When a mopping robot parks, a pin in its dock pushes up a valve in the dirty water tank's floor, and the tank drains. Away from the dock the valve must stay shut while a pump holds the tank 5 kPa below room pressure.

Datum: top of the valve's seat, on its axis; z up, mm.
- Seat: flat, 3 thick; centre hole Ø3.3; six drain openings between radii 3 and 6.8.
- Room above the seat: Ø19.
- Spring: Ø6 outside, Ø5 bore, pushing down with about 2 N; its upper end at z 28.5.
- Stop: a Ø4.6 peg inside the spring, ending at z 6.5. Leave the valve 2.5 of free lift.
- Dock's pin: rises to z −4.1.
- Nothing may hang below z −7.
- Dirty water with grit; 300,000 a year.

The dock's pin pushes up, so the valve opens upward and closes from above, as a poppet whose disc lies on the seat. Outside air pushes it open too: 5 kPa × π × 8² mm² = 1.0 N, against about 2 N from the spring.

The whole poppet is one TPU moulding, soft enough to bed on the seat over some grit, so it needs no separate seal. The disc is 16 mm across and 1.2 mm thick. It overlaps the drain openings by 1.2 mm and also covers the centre hole. The stem, 3.1 mm at the disc and 2.8 mm near its rounded tip, guides it in the 3.3 mm hole. The tip hangs at z −5.8, so the dock's pin lifts it 1.7 mm, and it stays 1.2 mm above the lower limit.

A hub of 4.6 mm centres the spring. It ends at z 4, which leaves 2.5 mm to the stop. The mould parts at the disc.

A flat disc does not hold the vacuum. The spring bears at radius 2.5 to 3, over the seat's inner ring, so nothing presses a flat disc's rim down. As a plate held at the hub and free at the rim, in TPU of about 30 MPa, it bends up under 5 kPa by 0.36 × 0.005 × 8⁴ / (30 × 1.2³) = 0.14 mm at the rim, and air leaks in. So the disc is dished: its rim stands 0.3 mm lower than its middle when free, and is drawn so, 0.3 mm below the seat's top. To press it flat takes 0.3 × 30 × 1.2³ / (0.25 × 8²) = 1.0 N, which the spring has. Under 5 kPa, 0.16 mm of the dish is left to hold the rim down, with 0.5 N; with the air's 1.0 N that makes 1.5 N of the spring's 2 N. Lifted by the dock's pin, the disc takes its dish again, and its rim clears the seat by 1.7 − 0.3 = 1.4 mm.

CAD program (CadQuery, mm):

```python
"""Drain valve. A poppet: its spring holds it shut against the tank's vacuum, and a pin in the dock's tray lifts it.
z = 0 lies 2 mm below the top of the seat."""

import cadquery as cq

POPPET_TOP = 6
POPPET_TIP = 3.8
POPPET_DISH = 0.3  # how much lower the free disc's rim stands than its middle; the spring presses it flat on the seat

# half section in (radius, height), with the tip's outer corner rounded
profile = (
    cq.Sketch()
    .polygon(
        [
            (0, -POPPET_TIP),
            (1.4, -POPPET_TIP),
            (1.55, 2),
            (2.3, 2),
            (8, 2 - POPPET_DISH),
            (8, 3.2 - POPPET_DISH),
            (2.3, 3.2),
            (2.2, POPPET_TOP),
            (0, POPPET_TOP),
            (0, -POPPET_TIP),
        ]
    )
    .vertices("<Y and (not <X)")
    .fillet(1)
)

result = cq.Workplane("XZ").placeSketch(profile).revolve(360, (0, 0, 0), (0, 1, 0))
```
